Design the roof of a small racing quadcopter, 5,000 a year. From the rotors' centre, x aft, it is screwed down to four arms with M2.5 at (±41.6, ±27.8) and (±53.0, ±21.2), each arm loading it in its plane with 11 N, and to the nose with M2 at (-81.1, ±10), inside a recess 28.4 mm wide that runs from x = -79 to -83.3. It carries an 80 g camera on four rubber dampers with 6 mm grooves at (-65.2, ±17) and (-32, ±17), and a video transmitter held by two M2.5 screws from above at (10.3, ±18.2). A receiver is taped below on a 24 × 16 mm pad at (-23.5, 0). The battery's crash wall, 2 mm thick with a 10 mm tab, enters at x = -6 to -4 and pushes forward with 47 N. Video leads pass down between (-17, -16) and (-6, -16), and the battery strap at x = 64 to 80 must stay reachable.

All the loads act in the plate's plane or are light, so a flat 1.5 mm sheet serves. Phenolic laminate, routed and drilled, also keeps a conductor away from the receiver taped beneath.

The body is 45 mm wide and spreads into ears over the arm screws, with 11 mm radii where they meet the waist. A 25 mm wide tongue enters the nose recess and stops 0.1 mm short of its end. Behind the rear ears, at about x = 60, the plate ends, which leaves the strap open to the hand.

- The crash wall's slot is 2.2 mm wide, 0.2 mm of play on the tab.
- The transmitter's screws get 4.2 mm holes for press nuts, as the sheet is too thin to tap.
- The left one of two 20 × 4.4 mm slots lets the video leads down.
- The windows save weight and leave the receiver's pad area solid.

The model, in CadQuery:

```python
"""Top plate."""

import math
import cadquery as cq

WHEELBASE = 250
MOTOR_Y = 91
MOTOR_X = math.sqrt((WHEELBASE / 2) ** 2 - MOTOR_Y**2)
ARM_ANGLE = 60
CORNERS = [(-1, -1), (-1, 1), (1, 1), (1, -1)]  # front left, front right, rear right, rear left
SIDES = (-1, 1)
PLATE_T = 1.5
PAD_T = 2
M2_CLEAR = 2.2
M25_CLEAR = 2.7
PRESS_NUT_HOLE = 4.2
CUTTER_R = 1.1  # least inside radius of routed and milled outlines
TOP_SCREW_X = -76.8
SCREW_Y = 6.6
PAD_X = (-80.2, -73)
EAR_W = 10.5
NOSE_X = -79
NOSE_T = 5.5
NOSE_LIP = 1.2
NOSE_SCREW_X, NOSE_SCREW_Y = -81.1, 10
ROOF_W = 22.5
STOP_X = -6
STOP_TAB = 10
STOP_PLAY = 0.2
CAMERA_PLATE_X, DAMPER_X, DAMPER_Y = -48.6, 16.6, 17
DAMPER_FOOT = 6
CLAMP_X = 10.3
CLAMP_Y = 18.2


def polar(r, angle):
    return r * math.cos(math.radians(angle)), r * math.sin(math.radians(angle))


def rounded(corners):
    """A closed outline through corners (x, y, radius)."""
    points, ends = [cq.Vector(x, y) for x, y, _ in corners], []
    for k, p in enumerate(points):
        back = (points[k - 1] - p).normalized()
        on = (points[(k + 1) % len(points)] - p).normalized()
        r, half = corners[k][2], back.getAngle(on) / 2
        crown = p + (back + on).normalized() * (r / math.sin(half) - r)
        ends.append((p + back * (r / math.tan(half)), crown, p + on * (r / math.tan(half))))
    last = ends[-1][2]
    outline = cq.Workplane("XY").moveTo(last.x, last.y)
    for start, crown, end in ends:
        if (start - last).Length > 1e-6:
            outline = outline.lineTo(start.x, start.y)
        outline = outline.threePointArc((crown.x, crown.y), (end.x, end.y))
        last = end
    return outline.close()


def about_x(half):
    """The corners on one side of the x axis, and their mirror images."""
    return half + [(x, -y, r) for x, y, r in half[::-1]]


def on_arm(corner, x, y):
    dx, dy = polar(1, ARM_ANGLE)
    ux, uy = corner[0] * dx, corner[1] * dy
    return corner[0] * MOTOR_X + x * ux - y * uy, corner[1] * MOTOR_Y + x * uy + y * ux


def ear(end, x, y, r):
    """A plate corner over the front (-1) or rear (1) right arm; y > 0 is the side toward the waist."""
    return (*on_arm((end, 1), x, y * end), r)


def window(x, length, width, r):
    return cq.Workplane("XY").center(x, 0).rect(length, width).extrude(PLATE_T).edges("|Z").fillet(r)


TOP_SCREWS = [on_arm(c, TOP_SCREW_X, s * SCREW_Y) for c in CORNERS for s in SIDES]
NOSE_SCREWS = [(NOSE_SCREW_X, s * NOSE_SCREW_Y) for s in SIDES]
DAMPERS = [(CAMERA_PLATE_X + i * DAMPER_X, j * DAMPER_Y) for i, j in CORNERS]
CLAMP_SCREWS = [(CLAMP_X, s * CLAMP_Y) for s in SIDES]

# takes a tab of the battery stop
slot_w = PAD_T + STOP_PLAY
stop_slot = (
    cq.Workplane("XY")
    .center(STOP_X + PAD_T / 2, 0)
    .slot2D(STOP_TAB + slot_w, slot_w, 90)
    .extrude(PLATE_T)
)

front = [(NOSE_X - NOSE_T + NOSE_LIP + 0.1, 12.5, 1), (NOSE_X + 0.2, 12.5, CUTTER_R), (NOSE_X + 0.2, ROOF_W, 1),
         (-58.3, ROOF_W, 4), ear(-1, PAD_X[1], EAR_W, 0.6), (-34, ROOF_W, 11)]
rear = [(34, ROOF_W, 11), ear(1, PAD_X[1], EAR_W, 0.6), ear(1, PAD_X[1], -EAR_W - 1.5, 3),
        ear(1, PAD_X[0] - 1.8, -EAR_W - 1.5, 3), (50, 13, 3)]

plate = (
    rounded(about_x(front + rear))
    .extrude(PLATE_T)
    .cut(window(-63, 11, 20, 2))
    .cut(window(-45, 14, 18, 3))
    .cut(window(14, 22, 12, 3))  # under the transmitter
    .cut(cq.Workplane("XY").pushPoints([(-12.5, s * 16.6) for s in SIDES]).slot2D(20, 4.4).extrude(PLATE_T))
    .cut(stop_slot)
)

plate = (
    plate.faces(">Z").workplane(origin=(0, 0, PLATE_T))
    .pushPoints([(41, s * 13.5) for s in SIDES]).hole(8)
    .pushPoints([(30.5, s * 15.5) for s in SIDES]).hole(5)
    .pushPoints(DAMPERS).hole(DAMPER_FOOT)
    .pushPoints(TOP_SCREWS).hole(M25_CLEAR)
    .pushPoints(CLAMP_SCREWS).hole(PRESS_NUT_HOLE)
    .pushPoints(NOSE_SCREWS + [on_arm(c, TOP_SCREW_X, 0) for c in CORNERS]).hole(M2_CLEAR)
)

result = plate
```
